An ion pump's 7 kV feedthrough needs an earthed outer tube that joins the connector to the pump's end wall and holds vacuum. Datum: the wall's vacuum face, on the feedthrough's axis.

- The wall is 6 mm thick with a 14.3 mm hole.
- The connector sleeve's shoulder is at 53.5 mm. Its spigot, 15.1 mm across, points back 5 mm toward the wall.
- A live pin, 3.5 mm across, runs down the axis to a live cup, 10 mm across, from 15 to 30 mm. Behind the cup is a ceramic, also 10 mm across, which titanium vapour from the pump must not reach in a straight line.
- A plate with a 17.9 mm hole is later slid over the tube against the wall.

Keep 2.5 mm of vacuum between live and earthed metal. The connector takes a 150 N sideways knock at 80 mm without a leak. The sleeve's joint is made first, in a furnace, and must survive the one made later at the wall. Bakes reach 300 °C. Quantity is 1,000 a year.

This tube is a vacuum wall, an earth screen and the beam that takes the connector's knock. I turn it from 17 mm 316L bar, which passes through the 17.9 mm plate.

The 14 mm nose is 6 mm long and ends flush with the wall's vacuum face, where it is welded; the 17 mm shoulder stops it from outside. The opening through the nose is 9 mm. That is narrower than the 10 mm live cup, so vapour coming straight through meets the cup or the tube, never the ceramic. The pin still has 2.75 mm all round.

Behind the nose the bore is 15 mm, which leaves 2.5 mm round the cup: 7 / 2.5 = 2.8 kV/mm on average. A 15.2 mm seat, 6 mm deep, takes the spigot with 0.05 mm a side for the braze. The weld is then about 48 mm along thin steel from that braze, which keeps it cool.

The knock is worst where the 1 mm wall meets the nose: 150 x 71.5 / 190 = 56 MPa, against a cold yield of 170 MPa. The weld and braze need a test.

CAD program (FreeCAD, mm):

```python
"""Feedthrough shell. The opening in its nose is narrower than the inner cup, which thus shades the ceramic from sputtered metal."""

import FreeCAD as App
import Part
from FreeCAD import Vector

YOKE_L = 128
YOKE_T = 8
WALL_T = 4
SEAT_H = 2
BRIDGE_T = 6
END_X = YOKE_L / 2 - YOKE_T - BRIDGE_T - WALL_T
SHELL_D, SLEEVE_X = 17, 97.5
SHELL_X = END_X - SEAT_H
SHELL_L, SHELL_BORE, SHELL_SEAT, SHELL_SEAT_L, SHELL_FLOOR = SLEEVE_X - SHELL_X, 15, 15.2, 6, 2.5
NOSE_D, NOSE_L, OPENING_D = 14, SEAT_H + WALL_T, 9


def barrel(d, z0, z1):
    """One diameter of a round piece."""
    return Part.makeCylinder(d / 2, z1 - z0, Vector(0, 0, z0))


shell = barrel(NOSE_D, 0, NOSE_L).fuse(barrel(SHELL_D, NOSE_L, SHELL_L))
shell = shell.cut(barrel(OPENING_D, 0, SHELL_L))
shell = shell.cut(barrel(SHELL_BORE, NOSE_L + SHELL_FLOOR, SHELL_L))
shell = shell.cut(barrel(SHELL_SEAT, SHELL_L - SHELL_SEAT_L, SHELL_L))

result = shell.removeSplitter()
Part.show(result)
```
